- Mounts a gear motor on the worm gear case of a water cannon, and closes the worm's bearing bore.
- Datum: the case's face, outward positive.
- Case: stainless, face 44 × 44 mm, bore 32 mm, four M4 threads at ±16.5 mm. The bearing's outer ring ends at −2.55, with a 0.5 mm shim on it.
- Worm: ends at −2.55, with a slot 5.05 mm wide and 10 mm deep.
- Gear motor: 32 mm, pilot 13.95 × 2 mm, four M3 threads 7 mm deep on a 22 mm circle. Its 8 mm shaft reaches 20 mm past its face; the last 10 mm are flattened to 5 mm.
- A sealed can with a 44 mm square flange covers the motor, on the same M4 screws.
- Seals: O-rings 34 × 2.5 mm toward case and can.
- Worm thrust 2.2 kN outward; motor torque 8 N m.
- Fire water, IP65.
- 40 a year.

The motor's shaft sets the thickness. Its flats begin 10 mm from the motor's face, and only they fit the worm's slot. At 8 mm the worm's end lies 10.55 mm from that face. Under 7.5 mm, the round part of the shaft would jam on the worm.

A 31.95 mm spigot, 2 mm long, centres the part in the bearing bore and presses on the shim, so it takes the worm's 2.2 kN. Four M4 screws share that, 550 N each.

The motor's screws must go in from the bearing's side. A recess 28.5 mm wide sinks their heads level with the case's face, 2.5 mm clear of the worm, and leaves 5 mm of plate under them.

Each face has a 2 mm deep O-ring groove, set between the recess and the corner screws. The outline repeats the case's 44 mm square. I mill it from 316 block, like the case, so no two metals meet at the joint; the spigot's side comes first, as the bearing depends on it.

The model, in CadQuery:

```python
"""Motor adapter."""

import cadquery as cq

CLEAR = {3: 3.4, 4: 4.5, 5: 5.5, 6: 6.6, 8: 9, 10: 11}
SLIP = 0.05
GROOVE_W = 3.15
GROOVE_H = 2
CASE_H = 44
CAP_SEAL = 34
WORM_BEARING = 32
CAP_SCREW = 16.5
CAP_R = 6
CAP_SPIGOT = 2
CAP_RECESS = 28.5
ADAPTER_T = 8
GEARMOTOR_PCD = 22
GEARMOTOR_PILOT = 14


def square_cap(thick):
    return (
        cq.Workplane("XY")
        .box(CASE_H, CASE_H, thick, centered=(True, True, False))
        .edges("|Z")
        .fillet(CAP_R)
        .faces(">Z")
        .workplane()
        .rarray(2 * CAP_SCREW, 2 * CAP_SCREW, 2, 2)
        .hole(CLEAR[4])
    )


def seal_groove(z):
    return (
        cq.Workplane("XY", origin=(0, 0, z))
        .circle(CAP_SEAL / 2 + GROOVE_W)
        .circle(CAP_SEAL / 2)
        .extrude(GROOVE_H)
    )


def bearing_cap(thick, recess):
    return (
        square_cap(thick)
        .faces("<Z")
        .workplane(origin=(0, 0, 0))
        .circle((WORM_BEARING - SLIP) / 2)
        .extrude(CAP_SPIGOT)
        .faces("<Z")
        .workplane(origin=(0, 0, 0))
        .hole(CAP_RECESS, recess)
        .cut(seal_groove(0))
    )


adapter = (
    bearing_cap(ADAPTER_T, CAP_SPIGOT + 3)
    .faces(">Z")
    .workplane(origin=(0, 0, 0))
    .hole(GEARMOTOR_PILOT, ADAPTER_T)
    .faces(">Z")
    .workplane(origin=(0, 0, 0))
    .polarArray(GEARMOTOR_PCD / 2, 45, 360, 4)
    .hole(CLEAR[3], ADAPTER_T)
    .cut(seal_groove(ADAPTER_T - GROOVE_H))
)

result = adapter
```
